A cart's side hatch is lifted by two finger openings. In use each opening must be shut against spatter and grinding dust.

- Opening: 52 × 26 mm with 10 mm corner radii, in 6 mm steel. Datum: its centre, y up.
- The hatch has M4 threads at (±14, 22) and (±33, −24).
- People brush past the hatch, so nothing may catch clothing.
- It comes off with a hand tool whenever the hatch is opened.
- No load beyond a knock.
- Quantity: 160 a year.

This is a flat lid and should stay one: 3 mm S235, laser-cut and painted, 80 × 62 mm with 3 mm corner radii. It laps the opening by 14 mm at the sides and 18 mm above and below, enough to keep spatter out without a seal.

Thickness follows from the screws. An M4 countersunk head needs about 2.5 mm, so 3 mm sinks it flush and no screw catches a sleeve. The lid's own rim would catch one: it stands 3 mm proud of the hatch, and the laser leaves it square. So its outer edge is rounded to 1 mm all round before painting. The outline then follows from the given threads: the outer holes lie 7 mm from the edges, which leaves about 2.5 mm of metal round each countersink, 1.5 mm of it flat.

The part in CadQuery (millimetres):

```python
"""Port cover."""

import cadquery as cq

CLEAR = {2.5: 2.9, 3: 3.4, 4: 4.5, 5: 5.5, 6: 6.6, 8: 9, 10: 11, 12: 13.5, 16: 17.5}  # ISO 273 clearance holes
HATCH_PLATE = (80, 62)


def countersinks(body, places, m):
    """For ISO 10642 heads."""
    return (
        body.faces(">Z")
        .workplane(origin=(0, 0, 0))
        .pushPoints(places)
        .cskHole(CLEAR[m], 2 * 1.12 * m, 90)
    )


PORT_HOLES = [(-14, 22), (14, 22), (-33, -24), (33, -24)]

cover = (
    cq.Workplane("XY")
    .box(*HATCH_PLATE, 3, centered=(True, True, False))
    .edges("|Z")
    .fillet(3)
    .faces(">Z")
    .edges()
    .fillet(1)  # so that the rim catches no sleeve
)
cover = countersinks(cover, PORT_HOLES, 4)

result = cover
```
